An inductive switch must see the tail of a lock piston that comes out of an indexing table's side. I want the piece that goes round the tail and carries the switch's holder.

Distances are outward from the lock cover's face, on the tail's axis:
- Cover: 8 mm bore, 7 deep.
- Tail: 6 mm across, its end at 9 when locked and at 18 when unlocked. The switch responds to the last 3.5 mm; behind them the tail is necked to 3 mm for 13.5 mm.
- Holder: slit clamp with an 8 mm bore, from 2 to 18, its screw at 15. It is slid up to 1.5 mm either way to set the switching point.
- Switch: 8 mm wide, from 2 to 10 in the holder's middle position, facing up, 3.5 mm below the axis. None of your metal may lie within 4.5 mm above its face, at any setting.

Holder and switch weigh about 30 g, and a cable hangs on them. Knocks, dust and fine swarf are to be expected. 300 a year.

The switch would respond to the tube itself, so the tube must be open wherever the switch can stand. That is 8 mm plus 1.5 each way, so I cut a window 11 mm long, from 0.5 to 11.5 mm. It reaches from below to 1 mm above the axis, which is 4.5 mm over the switch's face.

Only a strap 3 mm high is left above the window, and it alone carries holder, switch and cable. That decides the material: 42CrMo4, bought hardened and tempered. A hard knock can still bend the strap.

The tube is 24 mm long. Seven millimetres are bonded in the cover. Beyond the window 5.5 mm of full ring remains, and the clamp screw stays over it at every setting, so the slit holder closes on a round tube.

The outside is 7.97 mm, a close fit in both 8 mm bores. The 6.2 mm bore leaves the tail 0.1 mm all round. It is turned, the window is milled, and tumbling and blackening finish it.

The part in CadQuery (millimetres):

```python
"""Sensor sleeve. Z runs outward from its inner end, 7 inside the cover's face; +Y points down."""

import cadquery as cq

FIT = 0.03  # off the shaft of a close fit

SIDE = 180
HALF = SIDE / 2
TAIL_D = 6
SLEEVE_D = 8
SLEEVE_BORE = TAIL_D + 0.2
SLEEVE_SEAT = 4
SLEEVE_L = 24
HOLDER_X = -95
SENSOR = 8
SENSOR_GAP = 0.5
SENSOR_TOP = -TAIL_D / 2 - SENSOR_GAP
FREE_ZONE, HOLDER_SLIDE = 4.5, 1.5  # IEC 60947-5-2: three sensing distances free of the sleeve
WINDOW_AT, SLEEVE_WINDOW = SLEEVE_SEAT - HALF - HOLDER_X - HOLDER_SLIDE, SENSOR + 2 * HOLDER_SLIDE
WINDOW_DEEP = SLEEVE_D / 2 + SENSOR_TOP + FREE_ZONE

window = cq.Workplane("XY", origin=(0, SLEEVE_D / 2 - WINDOW_DEEP, WINDOW_AT)).box(
    2 * SLEEVE_D, WINDOW_DEEP, SLEEVE_WINDOW, centered=(True, False, False)
)

result = (
    cq.Workplane("XY")
    .circle((SLEEVE_D - FIT) / 2)
    .extrude(SLEEVE_L)
    .edges("%CIRCLE")
    .chamfer(0.3)
    .faces(">Z")
    .workplane(origin=(0, 0, SLEEVE_L))
    .hole(SLEEVE_BORE)
    .cut(window)
)
```
